- Backbone of a 66 kg four-wheeled delivery robot; joins both axles to the body and houses battery and drives.
- Datum: x from the centre line, y from mid-length, z from the ground, in mm.
- Two 40 square cross beams lie beneath at y ±228, tops at z 175.
- The body's floor rests at z 309, with M8 points at x ±90, y ±254.
- Two strapped packs, 103 × 337 together, centred on y −12, enter from below and reach z 235.
- Their tray fits outside walls at x ±70, with M4 points at z 191, y −162, −12 and 138.
- Drives and relays: M4 points at z 268, y ±145 and ±245.
- Cable sockets M16 at y ±268 and M12 at y ±289, z 197.
- Suspension towers start at x ±97 and end at z 232. Length up to 700.
- Worst load: 4 kN upward at one wheel. Wet, salted streets.
- 100 a year.

The packs must come in from below and the floor must rest on top, so the section is an open channel with flanges turned outward: 140 wide, 134 high, and 206 over the flanges. It is laser-cut and bent from 3 mm 5052, which welds and bends well; an extrusion die would serve only 100 pieces a year.

The 114 × 340 opening leaves 5.5 mm beside the strapped packs and 1.5 mm at each end. This is the weak section. A 4 kN blow 228 mm from the middle gives at most 912 N m; over a section modulus of about 29,500 mm³ that is 31 N/mm² in bending, well below what even welded 5052 bears. The same blow also twists the open channel; the body bolted on top must share that, which is to be tested.

The flanges take the body's four bolts outside the walls, where a key reaches them from below. Wall holes run through both sides in line, so left and right use one pattern. At 614 mm long, it holds all the sockets with 18 mm to spare beyond the last one's centre.

CAD program (FreeCAD, mm):

```python
"""Spine."""

import math
import FreeCAD as App
import Part
from FreeCAD import Vector

SPINE_W = 140
SPINE_L = 614
SPINE_Z = 175
SPINE_T = 3
SPINE_FLANGE_X = 103
SOCKETS = {"Motor": (268, 16, 10), "Brake": (289, 12, 8)}
SOCKET_Z = 197
BODY_BOLT_X, BULKHEAD_SCREW_Y = 90, 254
BODY_BOLTS = [(x, y) for x in (-BODY_BOLT_X, BODY_BOLT_X) for y in (-BULKHEAD_SCREW_Y, BULKHEAD_SCREW_Y)]
TRAY_Y = -12
TRAY_SCREW_Z = 191
TRAY_SCREW_YS = (-150, 0, 150)
WELL, WELL_R = (114, 340), 8  # the packs' opening in the spine
UNIT_Y, UNIT_Z, UNIT_PITCH = 195, 268, 100  # drives and relays on the spine's walls
BODY_Z = 306
SHELL_T = 3
FLOOR_Z = BODY_Z + SHELL_T
CLEAR = {3: 3.4, 4: 4.5, 5: 5.5, 8: 9}
CLINCH = {3: (4.2, 6.3, 1.5), 4: (5.4, 7.9, 2), 5: (6.4, 8.7, 2), 8: (10.5, 12.7, 5.5)}  # hole, body, height


def rounded(points, radii):
    """The face within these square corners, each rounded to its radius."""
    edges = []
    for i, (p, r) in enumerate(zip(points, radii)):
        j = (i + 1) % len(points)
        a = (points[i - 1] - p).normalize()
        b = (points[j] - p).normalize()
        if r:
            middle = p + (a + b) * (r * (1 - math.sqrt(0.5)))
            edges.append(Part.Arc(p + a * r, middle, p + b * r).toShape())
        edges.append(Part.LineSegment(p + b * r, points[j] - b * radii[j]).toShape())
    return Part.Face(Part.Wire(edges))


def cross_hole(y, z, r):
    """A hole through both walls."""
    return Part.makeCylinder(r, SPINE_W, Vector(-SPINE_W / 2, y, z), Vector(1, 0, 0))


# half of the bent sheet's section: x, z, radius
x = SPINE_W / 2
inner, outer = SPINE_T, 2 * SPINE_T
upper = [(SPINE_FLANGE_X, FLOOR_Z, 0), (x - SPINE_T, FLOOR_Z, outer), (x - SPINE_T, SPINE_Z + SPINE_T, inner)]
lower = [(x, SPINE_Z, outer), (x, FLOOR_Z - SPINE_T, inner), (SPINE_FLANGE_X, FLOOR_Z - SPINE_T, 0)]
section = upper + [(-x, z, r) for x, z, r in upper[::-1] + lower[::-1]] + lower
spine = rounded([Vector(x, -SPINE_L / 2, z) for x, z, r in section], [r for x, z, r in section])
spine = spine.extrude(Vector(0, SPINE_L, 0))

height = FLOOR_Z - SPINE_Z
w, l = WELL[0] / 2, WELL[1] / 2
well = rounded([Vector(x, TRAY_Y + y, SPINE_Z) for x, y in [(-w, -l), (w, -l), (w, l), (-w, l)]], [WELL_R] * 4)
cuts = [well.extrude(Vector(0, 0, height))]
cuts += [Part.makeCylinder(CLEAR[8] / 2, height, Vector(x, y, SPINE_Z)) for x, y in BODY_BOLTS]

cuts += [cross_hole(TRAY_Y + y, TRAY_SCREW_Z, CLINCH[4][0] / 2) for y in TRAY_SCREW_YS]
for y in (-UNIT_Y, UNIT_Y):
    for dy in (-UNIT_PITCH / 2, UNIT_PITCH / 2):
        cuts.append(cross_hole(y + dy, UNIT_Z, CLEAR[4] / 2))
for y, d, _ in SOCKETS.values():
    cuts += [cross_hole(side * y, SOCKET_Z, d / 2 + 0.15) for side in (-1, 1)]

result = spine.cut(cuts)
Part.show(result)
```
